- Seals a plastic cable outlet to the cast side of a servo motor against hosing, IP65, at about 100 °C.
- Datum: the outlet's front edge, on its middle line.
- Outlet: foot 24 mm long and 33 wide; the rim that presses is 1.6 mm wide. Round each screw the foot is solid to 4.7 mm from the screw's middle, and joins the rim.
- The front rim is open for 20 mm in the middle. A silicone grommet 5.1 mm long fills the opening, and presses the sheet there.
- Casting: a flat pad with a window 12.2 mm long and 16.2 wide, centred 16 mm back.
- Two solid stops on the pad, 1.2 mm high, set the gap. Each is 4.4 mm wide, lies 10 mm back, and runs from 10.8 to 16.8 mm to its side. An M2.5 screw goes through each at 13 mm.
- Plugs with a section of 7.1 x 12 mm must pass through at assembly.
- 20,000 a year.

The stops fix the gap at 1.2 mm, so under the hard foot thickness alone sets the squeeze. A 1.5 mm silicone sheet is pressed by 20% there, however hard the screws are tightened. Under the grommet, which gives too, the grommet's own size also counts. Silicone also stands the 100 °C.

The outline follows the outlet's foot, 24 x 33 mm. The window is 11 x 15 mm, enough for the plugs. It is a little smaller than the casting's window, so the sheet covers that edge all round.

Notches 5 mm wide run from each stop out to the side. The solid foot round each screw presses a strip at least 2.2 mm wide round the notch's inner end. The screws therefore stand outside the sealed line and need no seals of their own. At least 3 mm of sheet remains between notch and window, and 2.5 mm behind the window.

It is flat, with a constant section, so a steel-rule die cuts it in one stroke.

The part in build123d (millimetres):

```python
"""Outlet gasket. It seals inside the two screws."""

from build123d import *

GASKET_T = 1.5
WINDOW = (11, 15)  # along the axis and across; the leads' inner plugs pass it end first
WINDOW_FROM = 16  # from the outlet's front face to its middle
OUTLET_L = 24
OUTLET_W = 33
OUTLET_SCREWS = (10, 13)  # from the front face, and to each side
OUTLET_NOTCH = 5  # in its gasket, round the stops


def side_slots(width):
    """A slot from each of the outlet's screws out to its side."""
    with BuildSketch() as slots:
        with Locations((OUTLET_SCREWS[0], 0)):
            with GridLocations(0, 2 * OUTLET_SCREWS[1] + width, 1, 2):
                SlotCenterToCenter(width, width, rotation=90)
    return slots.sketch


with BuildPart() as gasket:
    with BuildSketch():
        RectangleRounded(OUTLET_L, OUTLET_W, 0.8, align=(Align.MIN, Align.CENTER))
        with Locations((WINDOW_FROM, 0)):
            RectangleRounded(*WINDOW, 1.5, mode=Mode.SUBTRACT)
        add(side_slots(OUTLET_NOTCH), mode=Mode.SUBTRACT)
    extrude(amount=GASKET_T)

result = gasket.part
```
